Children hang this 169 g toy from a rail, or stand it on a table with its hook fallen aside. Datum: the hook's level pivot line, centred on the cap's round opening, mm.
- The opening's radius is 6.7 at the pivot line and 7.0 at the cap's top, 5.4 above.
- On each side a slot 2.3 wide runs outward along the pivot line. Inside the opening it's a cradle open above. Beyond, it has a roof 1.75 above the line, open below, that ends at radius 8.1. Behind the roof is free room to radius 10.
- The hook goes in from above by hand, with no other piece, and must not come out under a pull.
- It takes a rail of 15 and reaches no more than 80 above the pivot.
- Load: 1.7 N in use; the toy standard's grip pull is 70 to 90 N.
- 200,000 a year.

To go in without a pin, the hook ends in a loop whose two 2.2 mm legs squeeze together. Each peg reaches 9.4 mm from the centre, so each leg gives about 2.7 mm to pass the opening. Acetal stands that, at about 6% strain. Past the roof each peg has a lip 0.6 mm high. Under load it rises behind the roof and blocks the legs from closing.

The bow is 20 mm inside with a mouth of about 16 mm, so a 15 mm rail enters. Its tip flares outward to guide the rail. The top is 52.5 mm above the pivot. The whole hook lies in one plane, so it moulds flat on the parting.

The bow's section is an oval of 3.2 x 2.6 mm. In use it sees 1.7 N x 11.7 mm = 20 N·mm on 2.6 mm³, about 8 MPa. The 70 N pull would be forty times that: I expect the bow to open near 20 N. The toy standard lets it bend, but a grip on the shank carries the whole pull down to the pegs, and there the hook must hold. At 90 N the roof's edge, 2.15 mm out from the leg's middle, puts 45 N x 2.15 mm = 97 N·mm on each leg. A 2.2 mm leg of polypropylene folds at 1.77 mm³ x 32 MPa = 57 N·mm, so in that plastic the hook would come out near 50 N.

So the hook is moulded in acetal. At 65 MPa each leg bears 1.77 mm³ x 65 MPa = 115 N·mm, 19% more than the 90 N pull puts on it. The mould is cut for acetal's shrinkage, about 2%.

The part in FreeCAD (millimetres):

```python
"""Hook, moulded in acetal: polypropylene legs would fold under the grip pull. Flat in the XZ plane, with its pegs on the X axis."""

import math

import FreeCAD as App
import Part
from FreeCAD import Vector

CATCH_GAP = 0.2
LEAD_IN = 0.35
HOOK_W, HOOK_T, SHANK_D, LOOP_D, LOOP_R, LOOP_H, HOOK_PEG = 3.2, 2.6, 3.4, 2.2, 4.65, 11.4, 9.4
SHANK_TOP, HOOK_BENDS = 23.5, [(4, 62, 4), (11.7, -214, 3.5), (9.5, 68, 3)]  # radius, angle, straight after it
CRADLE_OUT = 8.1
PEG_LIP = 0.6
PIP_TURN = 148
PIP_D = 1.3
PIP_H = 0.8


def along(angle):
    """Unit vector in the XZ plane, at an angle from +X towards +Z."""
    return Vector(math.cos(math.radians(angle)), 0, math.sin(math.radians(angle)))


def slot(out, rise, width):
    """Upright slot across the X axis, its lower centre on the axis."""
    r = width / 2
    return Part.Wire([
        Part.Arc(Vector(out, r, rise), Vector(out, 0, rise + r), Vector(out, -r, rise)).toShape(),
        Part.makeLine(Vector(out, -r, rise), Vector(out, -r, 0)),
        Part.Arc(Vector(out, -r, 0), Vector(out, 0, -r), Vector(out, r, 0)).toShape(),
        Part.makeLine(Vector(out, r, 0), Vector(out, r, rise)),
    ])


start = Vector(0, 0, LOOP_H + 4)
point, heading = Vector(0, 0, SHANK_TOP), 90
bow = [Part.makeLine(start, point)]
for radius, angle, straight in HOOK_BENDS:
    inward = heading + math.copysign(90, angle)
    centre = point + along(inward) * radius
    middle = centre - along(inward + angle / 2) * radius
    end = centre - along(inward + angle) * radius
    bow.append(Part.Arc(point, middle, end).toShape())
    heading += angle
    point = end + along(heading) * straight
    bow.append(Part.makeLine(end, point))
section = Part.Wire([Part.Ellipse(start, HOOK_W / 2, HOOK_T / 2).toShape()])
hook = Part.Wire(bow).makePipeShell([section], True, False)
tip = max(hook.Faces, key=lambda f: f.CenterOfMass.x)
hook = hook.makeFillet(0.9, tip.Edges)

profile = Part.makePolygon([
    Vector(0, 0, LOOP_H - 1.6),
    Vector(SHANK_D / 2 - 0.7, 0, LOOP_H - 1.6),
    Vector(SHANK_D / 2, 0, LOOP_H - 0.7),
    Vector(SHANK_D / 2, 0, SHANK_TOP - 2),
    Vector(HOOK_T / 2 - 0.1, 0, SHANK_TOP - 0.5),
    Vector(0, 0, SHANK_TOP - 0.5),
    Vector(0, 0, LOOP_H - 1.6),
])
shank = Part.Face(profile).revolve(Vector(0, 0, 0), Vector(0, 0, 1), 360)

# The loop's legs spring together to pass the pegs through the cap
heel = -LOOP_D / 2 - 0.1
foot = Vector(-LOOP_R, 0, heel)
left, right = Vector(-LOOP_R, 0, LOOP_H - LOOP_R), Vector(LOOP_R, 0, LOOP_H - LOOP_R)
loop_path = Part.Wire([
    Part.makeLine(foot, left),
    Part.Arc(left, Vector(0, 0, LOOP_H), right).toShape(),
    Part.makeLine(right, Vector(LOOP_R, 0, heel)),
])
section = Part.makeCircle(LOOP_D / 2, foot, Vector(0, 0, 1)).rotated(foot, Vector(0, 0, 1), 90)
loop = loop_path.makePipeShell([Part.Wire([section])], True, False)

# A pull lifts each peg's lip behind the cap's roof, where it keeps the legs from closing; unloaded, the pegs unclip for packing
peg, lip = LOOP_D - 0.1, CRADLE_OUT + CATCH_GAP
pin = Part.makeCylinder(peg / 2, lip - LOOP_R, Vector(LOOP_R, 0, 0), Vector(1, 0, 0))
catch = Part.makeLoft([
    slot(out, rise, peg - less)
    for out, rise, less in ((lip, PEG_LIP, 0), (lip + 0.4, PEG_LIP, 0), (HOOK_PEG, PEG_LIP / 3, 2 * LEAD_IN))
], True, True)
right_peg = pin.fuse(catch).removeSplitter()
left_peg = right_peg.rotated(Vector(0, 0, 0), Vector(0, 0, 1), 180)

pip = Part.makeCone(
    PIP_D / 2 + 0.1, PIP_D / 2 - 0.1, LOOP_D / 2 + PIP_H,
    Vector(0, 0, LOOP_H - LOOP_R) + along(PIP_TURN) * LOOP_R, along(PIP_TURN),
)

result = hook.fuse(shank).removeSplitter().multiFuse([loop, right_peg, left_peg, pip]).removeSplitter()
Part.show(result)
```
